A small radio-controlled vehicle steers each axle with one servo. This part turns the servo's push into movement of two tie rods.

- Pivot: a flanged plastic bush, 10 mm outside, with 6.5 mm of body above its flange. A washer runs over the bush's end and must not pinch the part.
- From the pivot axis (x toward the axle, y across): tie-rod balls at (44, 25) and (44, −25), drag-link ball at (0, 42).
- Each ball is 12 mm high, is held by an M4 screw through its middle, and sits on the upper face.
- The drag link pushes or pulls with up to 208 N along x. The part swings about 15° each way.
- Dry use with dust and grit.
- 300 a year.

Three ball seats on one face and a pivot make this a flat plate. I cut it by laser from 6061-T6 and drill it in a jig, which sets the hole positions better than the laser does.

It is 6 mm thick. The bush then stands 0.5 mm proud, so the washer bears on plastic and the crank stays free. Six millimetres also gives the M4 screws a full thread, so no nuts are needed underneath.

The outline runs round the four holes, with 6 mm from the tie-rod balls' centres to the front edge. A window between the holes takes out metal that carries little and leaves a 10 mm strip between the tie-rod balls. The weakest section crosses the bush bore: 208 N × 42 mm on 21 mm of width less the 10 mm hole gives about 22 MPa, low for this alloy. The bore is reamed to 10 mm for a press fit on the bush. The bush goes in from below, its flange under the plate, so the bore has a 0.4 mm lead-in at its lower mouth as well as its upper one. With the upper one alone, the sharp lower edge could shave the plastic.

The model, in FreeCAD:

```python
"""Bellcrank."""

import math
import FreeCAD as App
import Part
from FreeCAD import Vector

BREAK = 0.4  # broken edges and lead-ins
CRANK_REACH = 44
CRANK_HALF = 25
CRANK_ARM = 42
CRANK_T = 6
CRANK_BUSH = (8, 10, 7.5, 15, 1)


def outline(points, radius=0):
    """A face through the points; a point's third number, or else radius, rounds that corner."""
    corners = []
    for before, here, after in zip(points[-1:] + points[:-1], points, points[1:] + points[:1]):
        p, r = Vector(here[0], here[1], 0), here[2] if len(here) > 2 else radius
        a = (Vector(before[0], before[1], 0) - p).normalize()
        b = (Vector(after[0], after[1], 0) - p).normalize()
        half = a.getAngle(b) / 2
        middle = p + (a + b).normalize() * (r / math.sin(half) - r)
        corners.append((p + a * (r / math.tan(half)), middle, p + b * (r / math.tan(half))))
    edges = []
    for (start, middle, end), following in zip(corners, corners[1:] + corners[:1]):
        edges.append(Part.Arc(start, middle, end).toShape())
        edges.append(Part.LineSegment(end, following[0]).toShape())
    return Part.Face(Part.Wire(edges))


CRANK_BALLS = [(CRANK_REACH, CRANK_HALF), (CRANK_REACH, -CRANK_HALF), (0, CRANK_ARM)]

x, y = CRANK_REACH + 6, CRANK_HALF + 6
up = Vector(0, 0, CRANK_T)
crank = outline([(-10, -8, 10), (x - 8, -y - 1, 6), (x, -y + 2, 5), (x, y, 6), (6, CRANK_ARM + 6, 8), (-7, CRANK_ARM + 6, 6)]).extrude(up)
crank = crank.cut(outline([(12, -5), (x - 10, 13 - y), (x - 10, y - 10), (8, CRANK_ARM - 8)], 4).extrude(up))

for ball_x, ball_y in CRANK_BALLS:
    crank = crank.cut(Part.makeCylinder(4 / 2, CRANK_T, Vector(ball_x, ball_y, 0)))

# a lead-in at both mouths: the bush goes in from below
r = CRANK_BUSH[1] / 2
crank = crank.cut(Part.makeCylinder(r, CRANK_T))
crank = crank.cut(Part.makeCone(r + BREAK, r, BREAK))
crank = crank.cut(Part.makeCone(r, r + BREAK, BREAK, Vector(0, 0, CRANK_T - BREAK)))

result = crank.removeSplitter()
Part.show(result)
```
